The front right arm of a folding drone is a nylon channel, open on top, with wires inside. This part closes it.

Datum: x from the hinge axis along the arm, y to the left looking outward, height from the channel's rim at x 11 mm.
- Rim heights: 0 at x 11, 0.6 at x 21, 10.4 at x 110, 14.0 from x 122.
- Outer edges in y: -6.6 and 2.6; -6.2 and 2.1; -4.1 and 4.0; ±4.8. Channel walls are 1.2 mm.
- Hinge drum: upright, radius 9.5. Its top is square to the hinge pin, which leans 8° and crosses x 0, y 0 at height -1.5. The top is 4.7 high at x 0, y 0, falls 0.09 per mm of x and rises 0.11 per mm of y, so it is 3.4 to 4.0 high at the gap. Motor pod: radius 12.2 at x 135, top at 18.4. Both have a gap as wide as the channel above the rim, to be closed too.
- The motor is fitted first and covers the pod out to its full radius, 0.4 mm above it.
- The drum's top slides under a fixed lug; touch nothing there.
- The arm bends under 8 N upward at the pod.
- Yearly need: 200,000.

Closing the channel turns an open U into a box, which stiffens the arm against bending and twist, so the cover is bonded all along rather than clipped. I use the arm's own glass-filled nylon, so both grow alike with heat and moisture.

The cover is 1 mm thick at its edges and follows the rim's rise. Between the channel walls it reaches 0.4 mm deeper, as a solid tongue with 0.08 mm of room on each side; this locates the part and leaves space for epoxy. Along the arm, 8 N of shear puts 1.1 to 1.5 N on each millimetre of length, or 0.5 to 0.6 MPa on the two 1.2 mm rims. The root is worse: the cover ends there, and by x 20 it must take up about 135 N of thrust through the bond. Over 10 mm of both rims that is nearly 6 MPa on average, and more at the very end, which is close to what epoxy holds on nylon. So the rims must be roughened and bonded with a toughened epoxy, and the root end still has to be proved by bending glued arms.

Curved upstands at both ends fill the gaps in drum and pod. The one at the drum stops 0.6 mm below the top, so only the drum can touch the lug. The roof ends 0.5 mm short of the drum, so that the pod end can go under the motor first and the rest swing down. A two-plate mould makes it.

CAD program (FreeCAD, mm):

```python
"""Front right arm cover. x and y are the brief's; its zero height, the rim at x 11, lies at z 34.6."""

import math
import FreeCAD as App
import Part
from FreeCAD import Vector

WALL = 1.2
DRAFT = 1.0
BOND = 0.08  # the adhesive's gap in a bonded joint
FRONT = dict(sweep=-40.5, length=135, lean=8, knuckle=(27, 39.2), pod=(40, 53),
             rows=[(4, -7, 5, 27.4, 35.6), (11, -6.6, 2.6, 28, 35.6), (21, -6.2, 2.1, 29, 36.2), (110, -4.1, 4, 39.9, 46), (122, -4.8, 4.8, 41.3, 49.6), (127, -5, 5, 41.5, 49.6)])
ARM_COVER_T = 1.0
KNUCKLE_R = 9.5
POD_R = 12.2
UP = Vector(0, 0, 1)


def outline(corners, blend=0.0):
    """A convex polygon whose corners are rounded over the length blend."""
    if not blend:
        return Part.makePolygon(corners + corners[:1])
    turns = []
    for before, corner, after in zip(corners[-1:] + corners, corners, corners[1:] + corners[:1]):
        into, out = (corner - before).normalize(), (after - corner).normalize()
        half = into.getAngle(out) / 2
        inward = (out - into).normalize()
        turns.append((corner - into * blend, corner + inward * (blend * math.tan(half / 2)), corner + out * blend))
    edges = []
    for turn, following in zip(turns, turns[1:] + turns[:1]):
        edges.append(Part.Arc(*turn).toShape())
        edges.append(Part.LineSegment(turn[2], following[0]).toShape())
    return Part.Wire(edges)


def bore(d, z0, z1, x=0):
    """A round cutter of diameter d about the upright at x."""
    return Part.makeCylinder(d / 2, z1 - z0, Vector(x, 0, z0))


def turned(profile, x=0, side=1):
    """A profile of (radius, z), drawn on one side of the upright at x and revolved about it."""
    points = [Vector(x + side * r, 0, z) for r, z in profile]
    return Part.Face(outline(points)).revolve(Vector(x, 0, 0), UP, 360)


def beam(arm, low, high, inset=0.0, blend=0.0, draft=2):
    """A loft along the arm; low and high give each section's heights from its row's z0 and z1."""
    sections = []
    for x, y0, y1, z0, z1 in arm["rows"]:
        lean = lambda z: inset + (z1 - ARM_COVER_T - z) * math.tan(math.radians(draft))
        a, b = low(z0, z1), high(z0, z1)
        sections.append(outline([Vector(x, y0 + lean(a), a), Vector(x, y1 - lean(a), a), Vector(x, y1 - lean(b), b), Vector(x, y0 + lean(b), b)], blend))
    return Part.makeLoft(sections, True, True)


def above_rim(arm, lift=0.0):
    """All that lies over the joint between an arm and its cover."""
    line = [(x, z1 - ARM_COVER_T + lift) for x, _, _, _, z1 in arm["rows"][1:-1]]
    points = [(-60, line[0][1]), *line, (200, line[-1][1]), (200, 120), (-60, 120)]
    return Part.Face(outline([Vector(x, -70, z) for x, z in points])).extrude(Vector(0, 140, 0))


def arm_cover(arm):
    pod = arm["length"]
    part = beam(arm, lambda z0, z1: z1 - 3, lambda z0, z1: z1, blend=0.6, draft=-2).common(above_rim(arm))

    # rim and tongue are bonded with epoxy
    tongue = beam(arm, lambda z0, z1: z1 - ARM_COVER_T - 1, lambda z0, z1: z1 - 0.5, WALL + BOND)
    part = part.fuse(tongue.common(above_rim(arm, -0.4)))

    # room to swing down, once the other end is under the motor's bell
    part = part.cut(bore(2 * KNUCKLE_R + 1, 0, 60).rotated(Vector(0, 0, 0), UP, 180))  # seam away from the arm
    part = part.cut(bore(2 * POD_R + 0.1, 0, 60, pod))

    # upstands close the gaps in knuckle and pod
    inside = beam(arm, lambda z0, z1: z0, lambda z0, z1: z1 + 6, WALL + 0.12, draft=-DRAFT)
    for r, foot, x, side, z1, top in ((KNUCKLE_R, 0.8, 0, -1, arm["rows"][0][4], arm["knuckle"][1]), (POD_R, 0.3, pod, 1, arm["rows"][-1][4], arm["pod"][1])):
        upstand = turned([(r - WALL + 0.1, z1 - ARM_COVER_T - 0.4), (r + foot, z1 - ARM_COVER_T - 0.4), (r + foot, z1 - 0.2), (r, z1 - 0.1), (r - 0.1, top), (r - WALL + 0.2, top)], x, side)
        part = part.fuse(upstand.common(inside))

    # only the knuckle's own rim bears on the lug
    sweep = math.radians(-arm["sweep"])
    middle = Vector(0, 0, sum(arm["knuckle"]) / 2)
    lug = bore(3 * KNUCKLE_R, arm["knuckle"][1] - 0.6, 60).rotated(middle, Vector(math.cos(sweep), math.sin(sweep), 0), arm["lean"])
    return part.cut(lug).removeSplitter()


result = arm_cover(FRONT)
Part.show(result)
```
